On each side of our turf robot's tail a steel bracket holds a height-adjustable tool strap. Its upper end needs a cover against hands, rain and infill. The same cover must fit left and right.

Measure x rearward from the bracket's front face, y from the cover's middle plane, z from the ground. A bracket tongue 3 mm thick rises to z 220, between y −22 and 18 on one side of the machine and mirrored on the other. It has M3 threads at y ±11, z 212, entered from the front. The strap spans x 11 to 31 and y 24 to 29, or the mirror of that, and its top climbs to z 224 at the highest setting. A clamping knob below reaches z 168 and must stay free. The body's skin is 6 mm ahead of the bracket, and its rim, from z 197 to 207, only 4 mm. Volume: 1,000 a year.

One part for both sides means symmetry about the middle plane, with the strap free to rise on either side. I make it a shell open below. It starts at z 175, above the knob, which stays free.

It is injection moulded in ASA, which keeps its colour and toughness in the sun. Walls are 3 mm with 0.6° of draft, and everything pulls one way. The shell is 72 mm wide, so the inside reaches y 33 and clears the strap's outer face by about 4 mm. It runs 56 mm behind the bracket's face, and its sloping top sheds water.

The front wall is 3 mm thick, so it clears the body's rim by 1 mm and leaves room above the rim for low screw heads. Its two 3.4 mm holes lie across the mould's pull, so they are drilled in a jig and need no slide. A low pad stands 0.7 mm proud on each flank.

The part in CadQuery (millimetres):

```python
"""Rear box.

x runs rearward from the robot's rear axle, so the bracket's front face lies at x = TAIL_FACE; z is the height above the ground.
The box is built about its own middle plane, y = 0; only BOX_Y0, BOX_Y1 and BOX_SCREWS count y from the robot's middle.
"""

import math
import cadquery as cq

WALL = 3
LEAST_DRAFT = 0.6
CORNER_R = WALL / 2
TAIL_FACE = 194
BOX_X0, BOX_X1, BOX_Y0, BOX_Y1, BOX_Z = TAIL_FACE - WALL, 250, 114, 186, 175
BOX_CROWN, BOX_PAD = [(185, 246), (217, 256), (255, 261)], (207, 225, 197)  # a low pad on each side: from x, to x, top
BOX_SCREWS = [(139, 212), (161, 212)]


def tan(degrees):
    return math.tan(math.radians(degrees))


def plan(length, width, r, z=0):
    """A sketch at height z: straight sides between rounded corners."""
    return cq.Sketch().rect(length, width).vertices().fillet(r).moved(cq.Location(cq.Vector(0, 0, z)))


def height(crown, x):
    """The smooth curve through the crown's (x, z) points."""
    return sum(z * math.prod((x - u) / (at - u) for u, _ in crown if u != at) for at, z in crown)


def below(crown, drop=0, floor=0, reach=400):
    """All that lies under a crown, lowered by drop."""
    x0, x1 = crown[0][0] - 2, crown[-1][0] + 2
    line = [(x, height(crown, x) - drop) for x in (x0 + (x1 - x0) * k / 12 for k in range(13))]
    return (
        cq.Workplane("XZ", origin=(0, reach, 0))
        .spline(line)
        .lineTo(x1, floor)
        .lineTo(x0, floor)
        .close()
        .extrude(2 * reach)
    )


BOX_HALF_W = (BOX_Y1 - BOX_Y0) / 2
BOX_HOLES = [(y - BOX_Y0 - BOX_HALF_W, z) for y, z in BOX_SCREWS]


def box_skin(inset=0):
    """A drafted plan up to the crown, with a rounded top edge; inset gives the room inside a wall."""
    z0 = BOX_Z - bool(inset)
    rise = max(z for _, z in BOX_CROWN) + 4 - z0
    lean = rise * tan(LEAST_DRAFT)
    length, width = BOX_X1 - BOX_X0 - 2 * inset, 2 * (BOX_HALF_W - inset)
    r = 2.5 if inset else 3.5
    return (
        cq.Workplane("XY", origin=((BOX_X0 + BOX_X1) / 2, 0, z0))
        .placeSketch(
            plan(length, width, r),
            plan(length - 2 * lean, width - 2 * lean, r - lean, rise),
        )
        .loft(ruled=True)
        .intersect(below(BOX_CROWN, inset))
        .faces(">Z")
        .edges()
        .fillet(CORNER_R if inset else 2.5)
    )


drilled = True

pad_x0, pad_x1, pad_top = BOX_PAD
pad = (
    cq.Workplane("XY", origin=((pad_x0 + pad_x1) / 2, 0, BOX_Z))
    .rect(pad_x1 - pad_x0, 2 * (BOX_HALF_W + 0.7))
    .extrude(pad_top - BOX_Z, taper=LEAST_DRAFT)
)

box = box_skin().union(pad).cut(box_skin(WALL))
if drilled:
    box = box.cut(
        cq.Workplane("YZ", origin=(BOX_X0 - 1, 0, 0))
        .pushPoints(BOX_HOLES)
        .circle(3.4 / 2)
        .extrude(6)
    )

result = box
```
